Design the seat shell for a one-person air taxi. It rests on a flat metal plate, 510 mm wide and 340 mm long, whose centre is the datum. Four M8 bolts come through the plate at 140 mm to each side, 135 mm toward the knees and 125 mm toward the back. Behind the passenger a fixed crossbar, 580 mm wide, takes the load of the backrest: its front edge is 390 mm behind the datum and its top 600 mm above the plate. The passenger weighs up to 150 kg. Allow 3 kN on the seat in a hard landing and 2.2 kN against the bar. Foam cushions are glued in later. Any adult should be held at the hips. Three a year.

The plate takes the load on the pan, so there the shell only has to spread it. That allows a light 3 mm ABS bucket, vacuum-formed over one plug, which is a cheap tool for three a year.

A bare back would be too weak, because nothing stands behind it between plate and bar. 2.2 kN spread over those 600 mm gives 2200 × 600 / 8 = 165,000 N mm. A flat back 530 mm wide and 3 mm thick has a section modulus of 795 mm³, so it would see 208 MPa, and ABS yields at about 40. The sides help little, as their free rims buckle. So a birch plywood board of 340 × 580 × 15 mm is bonded inside the back under the cushion, from just above the hip radius to past the bar. It adds about 2 kg, and the back cushion must be as large as the board, so that nobody leans on its edges. Its foot needs a bearing too: 70 mm above the plate the bending is still 2200 / 600 × 70 × 530 / 2 = 68,000 N mm, and the bare 3 mm hip, 490 mm wide, would see 93 MPa. So the crossbar's designer is asked for a second one behind the board's foot, with its front edge 257 mm behind the datum and its top 100 mm above the plate. It takes 2200 × 300 / 500 = 1,320 N. A tube 580 mm wide, 40 mm deep and 30 mm high, with a 2 mm wall, will do, if a tie on each side shares its load between the front and rear legs of the crossbar's frame. Over the 500 mm between the bars the board then takes 2200 × 500 / 8 = 137,500 N mm, at 11 MPa. The seat must not carry anyone without this second crossbar. The board is a piece of its own, so the model shows the shell alone.

The pan lies flat on the plate. The back starts 230 mm behind the datum and leans 15°, which brings its rear face onto the bar's edge at 600 mm. Pan and back therefore meet at 105°.

On the tool the rim lies flat and the hip points up, so both faces slope and release. The sides have 10° of draft. The rim is 600 mm wide and the bucket narrows toward the hip to hold the passenger. 100 mm above the pan, where the hips are broadest, it is about 535 mm wide inside, and a passenger of 150 kg can measure 500 mm there. A 520 mm rim would leave only about 455 mm. Loose foam side cushions, up to 120 mm thick, hold slighter passengers, down to about 300 mm. Between its side radii the pan is about 520 mm wide at the plate's front edge, so the 510 mm plate still carries it. A 90 mm radius at the hip and 40 mm along the sides keep the sheet from thinning at sharp corners. It still stretches to about 1.6 times the area of the rim's opening, so the sheet must start at 5 mm to end at 3 mm on average.

The four holes are 12.5 mm, large enough for steel sleeves, so that the bolts clamp metal and not plastic.

The model, in CadQuery:

```python
"""Seat shell. A plywood board is bonded inside its back later."""

import math
import cadquery as cq

FAR = 1400
SEAT_HIP_Y, SEAT_DEPTH, SEAT_WIDE, SEAT_PAN, SEAT_BACK, SEAT_DRAFT, SEAT_R, SEAT_EDGE_R, SEAT_WALL = 230, 320, 600, 47, 28, 10, 90, 40, 3
SEAT_BOLTS = [(x, y) for y in (-135, 125) for x in (-140, 140)]  # from the plate's centre, y toward the seat's back
SEAT_HOLE = 12.5


def sin(degrees):
    return math.sin(math.radians(degrees))


def cos(degrees):
    return math.cos(math.radians(degrees))


def tan(degrees):
    return math.tan(math.radians(degrees))


def polar(radius, degrees):
    return radius * cos(degrees), radius * sin(degrees)


def seat_body(wall=0, below=60):
    """The bucket as it lies on its tool: rim on z = 0, hip on top."""
    lift = wall / sin((SEAT_PAN + SEAT_BACK) / 2 + 90)
    dy, dz = polar(lift, 90 + (SEAT_PAN - SEAT_BACK) / 2)
    hip_y, hip_z = -dy, SEAT_DEPTH - dz
    side = SEAT_WIDE / 2 - wall / cos(SEAT_DRAFT)
    foot, head = side + below * tan(SEAT_DRAFT), side - 2 * SEAT_DEPTH * tan(SEAT_DRAFT)
    sides = (
        cq.Workplane("XZ", origin=(0, FAR, 0))
        .polyline([(-foot, -below), (foot, -below), (head, 2 * SEAT_DEPTH), (-head, 2 * SEAT_DEPTH)])
        .close()
        .extrude(2 * FAR)
    )
    return (
        cq.Workplane("YZ", origin=(-SEAT_WIDE, 0, 0))
        .polyline([
            (hip_y + (hip_z + below) / tan(SEAT_BACK), -below),
            (hip_y, hip_z),
            (hip_y - (hip_z + below) / tan(SEAT_PAN), -below),
        ])
        .close()
        .extrude(2 * SEAT_WIDE)
        .edges(">Z")
        .fillet(SEAT_R - wall)
        .intersect(sides)
        .edges()
        .filter(lambda e: abs(e.Center().x) > 1 and e.Center().z > 0)
        .fillet(SEAT_EDGE_R - wall)
    )


SEAT_HOLES = [(x, y - SEAT_HIP_Y) for x, y in SEAT_BOLTS]  # from the hip, down the pan

pan = cq.Plane(origin=(0, 0, SEAT_DEPTH), xDir=(1, 0, 0), normal=(0, -sin(SEAT_PAN), cos(SEAT_PAN)))
holes = (
    cq.Workplane(pan)
    .workplane(offset=-2 * SEAT_WALL)
    .pushPoints(SEAT_HOLES)
    .circle(SEAT_HOLE / 2)
    .extrude(4 * SEAT_WALL)
)

seat = (
    seat_body()
    .intersect(cq.Workplane("XY").box(2 * FAR, 2 * FAR, FAR, centered=(True, True, False)))
    .cut(seat_body(SEAT_WALL))
    .cut(holes)
)

result = seat
```
